A beam across a sweeper robot carries the lidar's mast, a 20 × 40 mm tube welded upright at mid-length, and must come off as one unit with it. From the robot's centre line, vertical M6 screws hold the beam down on two rails at 260 mm to each side, and an M6 rod that clamps the lidar passes down through the middle; all three run in steel sleeves 12 mm in diameter, and the frame's side plates stand 550 mm apart. People may push the lidar's top in any direction with 300 N, 240 mm above the beam's upper face. The beam sits under the roof, and the yearly number is 200.

A push fore or aft twists this beam, so it has to be a closed tube. With 30 × 30 × 3 mm S235, the lever to the tube's axis is 255 mm and the torque 76 N m. Each half takes 38 N m, which is a shear stress of about 9 MPa. The same push bends the beam horizontally between its screws, 520 mm apart, with up to 39 N m, which adds about 16 MPa in the side walls.

A sideways push bends it up and down instead, with up to 38 N m beside the mast. The middle hole and the round corners leave about 1,600 mm³ of section modulus, so that is 24 MPa. Little movement reaches the lidar.

The tube is sawn to 546 mm, which leaves 2 mm to each side plate for lowering it in. Three 12 mm holes pass through the top and bottom walls, one in the middle and one 13 mm from each end. They take the sleeves, which let the screws and the rod be tightened hard without squeezing the tube flat.

The model, in build123d:

```python
"""Lidar bridge. x runs across the robot from the beam's left end, so the robot's centre line is at x = 273; z is up from the tube's axis."""

from build123d import *

POST = 30
POST_WALL = 3
FRAME_Y = 275
BOSS_D = 12
Z = Vector(0, 0, 1)


def disc(d, centre=(0, 0)):
    return Face(Wire.make_circle(d / 2, Plane((*centre, 0))))


def upright(face, z0=0, z1=1300):
    """A plan outline (x, y) drawn out from z0 to z1."""
    return Solid.extrude(Plane.XY.offset(z0) * face, Z * (z1 - z0))


def tube(w, h, wall, length):
    """Rectangular tube along x from 0."""
    with BuildPart() as part:
        with BuildSketch(Plane.YZ):
            RectangleRounded(w, h, wall + 1)
            RectangleRounded(w - 2 * wall, h - 2 * wall, 1, mode=Mode.SUBTRACT)
        extrude(amount=length)
    return part.part


def light_tube(length):
    return tube(POST, POST, POST_WALL, length)


BRIDGE_L, BRIDGE_HOLES = 2 * FRAME_Y - 4, (POST / 2 - FRAME_Y, 0, FRAME_Y - POST / 2)
body = light_tube(BRIDGE_L)
plus = ()
less = [upright(disc(BOSS_D, (BRIDGE_L / 2 + y, 0)), -POST, POST) for y in BRIDGE_HOLES]
within = None

with BuildPart() as part:
    add(body)
    if within:
        add(within, mode=Mode.INTERSECT)
    if plus:
        add(list(plus))
    if less:
        add(list(less), mode=Mode.SUBTRACT)

result = part.part
```
